A counterbalance cylinder pulls on the robot's shoulder, and its rear eye needs a pin to swing on. The pin stands out from the side of the cast-iron column, held at one end only.

Take the column's machined face as zero. Inward there is a 50 mm bore, 70 mm deep, with a 13 mm hole through its floor that lets the air out. Outward, the eye runs from 1 to 83 mm. It holds a PTFE-lined bush, 50 mm inside and 60 mm wide, centred at 42 mm. A loose plate, 72 mm across and 8 mm thick with two 9 mm holes 26 mm apart, keeps the eye from sliding off; it must not clamp it.

The pull reaches 92 kN when the cylinder's bursting plug opens. The eye rocks through a small angle at every move, three shifts a day, without grease. 400 a year.

A pin held at one end is a question of bending at the column's face: 92 kN × 42 mm = 3.86 kNm. At 50 mm across, that is 315 MPa. S355 would have almost nothing left, while quenched and tempered 42CrMo4 has about twice that strength. 

One turned bar does both jobs with two ground sizes. The inner 70 mm is 50.05 mm, for a press fit that holds alone. The rest is 49.97 mm, so the bush runs free. A 1.5 mm chamfer starts the pin into its bore.

The journal is induction-hardened before grinding, because the dry bush rubs on it for life. Its pressure there is 92 kN / (50 × 60) = 31 MPa.

The outer end stands 83.5 mm from the face, 0.5 mm beyond the eye, so the plate tightens on the pin. Two M8 threads, 20 mm deep, take its screws.

The model, in CadQuery:

```python
"""Pivot pin. z points outward along its axis, and the column's face is at z = 248."""

import math
import cadquery as cq

DRIVEN = 0.05  # press fits that hold alone: ground to IT6, in a bore of IT7
PITCH = {8: 1.25}
TAP_DRILL = {8: 6.8}


def turn(profile):
    """Revolves the corners (r, z) of an outline about z."""
    return cq.Workplane("XZ").polyline(profile).close().revolve(360, (0, 0), (0, 1))


def tapped(m, tap_depth):
    """The cutter of a tapped hole, with its mouth at the origin."""
    r = TAP_DRILL[m] / 2
    depth = math.ceil(tap_depth + 2.5 * PITCH[m])
    return turn([(0, -depth - 0.6 * r), (r, -depth), (r, -tap_depth), (m / 2, -tap_depth), (m / 2, 0), (0, 0)])


d = 50
journal = 49.97  # the journal is 50 f6, for a wrapped bush to ISO 3547
face = 248
deep = 70
end = 331.5
screws = 13


def pivot_pin_profile():
    r = d / 2
    return [
        (0, face - deep),
        (r - 1.5, face - deep),
        (r + DRIVEN / 2, face - deep + 1.5),
        (r + DRIVEN / 2, face),
        (journal / 2, face),
        (journal / 2, end - 1),
        (r - 1, end),
        (0, end),
    ]


pin = turn(pivot_pin_profile())
for s in (-1, 1):
    pin = pin.cut(tapped(8, 20).translate((0, s * screws, end)))

result = pin
```
